The tubular guard frame of a tracked mower needs a bracket at its rear left corner, 200 a year. The bracket sits on the outer face of the chassis wall, which is 250 mm left of the machine's middle. Positions are y forward from the machine's rear face and z up from the ground.

An M10 screw fixes it to the wall at (39, 378). A 25 mm upright tube of the frame stands on it, centred at y -25 and 37 mm outside the wall, with its end at z 442. A 32 mm bumper tube passes across the machine at (-107, 464). If the mower backs into a tree, this bracket takes half the tracks' thrust, 2 kN, pushing forward on the bumper. The upright's closed end must be able to breathe during coating.

Two tubes in different directions meet one flat wall here, so the bracket is an upright plate with a shelf. Both come from one laser-cut blank of 5 mm S235, with the shelf folded outward from the plate's top edge.

The bumper passes through a 32.4 mm hole and is welded there. From the hole the plate runs down and forward to the screws, with a 48 mm radius below. At y -62 it is 88 mm deep. The 2 kN push acts 76 mm above the middle of that section, so bending gives 152 N·m over 6,450 mm³, or 24 MPa, plus 5 MPa of direct pressure.

A single screw would be too weak. The push acts 86 mm above it and would turn the bracket about it with 172 N·m. The screw's grip (25 kN of clamping, friction 0.15) holds about 40 N·m; the other 130 N·m would pass through the shelf into the upright and twist the 100 x 5 mm shelf to about 156 MPa, where S235 yields in shear at 136 MPa. So the plate runs on to y 140 as a tongue 50 mm deep, with a second M10 screw at (109, 378). Over the 70 mm between the screws, the turn loads each with 2.46 kN up or down; with its 1 kN of the push, each carries 2.7 kN, which its grip of 3.75 kN holds. The tongue bends to 46 MPa.

The wall's designer is asked for a second M10 weld nut at (109, 378), in a 12.5 mm hole. The right-hand bracket takes the other half of the thrust and can be this one's mirror image: the tongue's top, at z 394, passes 8 mm under a gusset on that wall.

The shelf is 100 mm long and reaches 62 mm out from the wall, which leaves room for a weld all round the upright. An 8.5 mm hole under the tube vents it. The screw holes are 11 mm, so the welded frame can settle on the chassis.

CAD program (FreeCAD, mm):

```python
"""Left ear. X runs forward from the machine's rear face and Y up from the ground; Z = 0 is the wall's outer face, and the ear lies on its -Z side."""

from math import sin, tan
import FreeCAD as App
import Part
from FreeCAD import Vector

CLEAR = {3: 3.4, 4: 4.5, 6: 6.6, 8: 9, 10: 11, 12: 13.5, 20: 21}
HALF = 250
HOOP_X = 287
HOOP_Y = (-25, 972)
HOOP_FEET = (442, 505)
BUMPER_AT = (-107, 464)
BUMPER_D = 32
EAR_BOLTS = [(39, 378), (109, 378)]  # two, so that a push on the bumper can't turn the ear
BRACKET_T = 5


def outline(points):
    """A face through corners (u, v) or (u, v, radius)."""
    corners, turns, edges = [Vector(p[0], p[1], 0) for p in points], [], []
    for k, (here, p) in enumerate(zip(corners, points)):
        back, on = ((corners[j % len(points)] - here).normalize() for j in (k - 1, k + 1))
        r, half = p[2] if len(p) > 2 else 0, back.getAngle(on) / 2
        if r:
            middle = here + (back + on).normalize() * (r / sin(half) - r)
            turns.append((here + back * (r / tan(half)), here + on * (r / tan(half)), middle))
        else:
            turns.append((here, here, None))
    for (a, b, middle), following in zip(turns, turns[1:] + turns[:1]):
        if middle is not None:
            edges.append(Part.Arc(a, middle, b).toShape())
        edges.append(Part.LineSegment(b, following[0]).toShape())
    return Part.Face(Part.Wire(edges))


def holes(points, d):
    return [Part.makeCylinder(d / 2, 3 * BRACKET_T, Vector(x, y, -2 * BRACKET_T)) for x, y in points]


(y, z), pad = BUMPER_AT, HOOP_FEET[0]
root = pad - 2 * BRACKET_T

plate = outline([(y - 25, z + 22, 21), (y - 4, 344, 48), (140, 344, 5), (140, 394, 5), (70, 394, 10), (70, root), (-62, root), (y + 24, z - 12, 15), (y + 22, z + 22, 20)]).extrude(Vector(0, 0, -BRACKET_T))

# The bent flange: its section is drawn as (Y, Z) and stood up on the YZ plane
section = outline([(root - 10, 0), (pad, 0, 2 * BRACKET_T), (pad, -62), (pad - BRACKET_T, -62), (pad - BRACKET_T, -BRACKET_T, BRACKET_T), (root - 10, -BRACKET_T)])
section.Placement = App.Placement(Vector(-50, 0, 0), App.Rotation(Vector(1, 1, 1), 120))
flange = section.extrude(Vector(100, 0, 0))

ear = plate.fuse(flange).removeSplitter()
cutters = holes([BUMPER_AT], BUMPER_D + 0.4)
cutters += holes(EAR_BOLTS, CLEAR[10])
cutters.append(Part.makeCylinder(8.5 / 2, 3 * BRACKET_T, Vector(HOOP_Y[0], root, HALF - HOOP_X), Vector(0, 1, 0)))  # vents the hoop
for cutter in cutters:
    ear = ear.cut(cutter)

result = ear
Part.show(result)
```
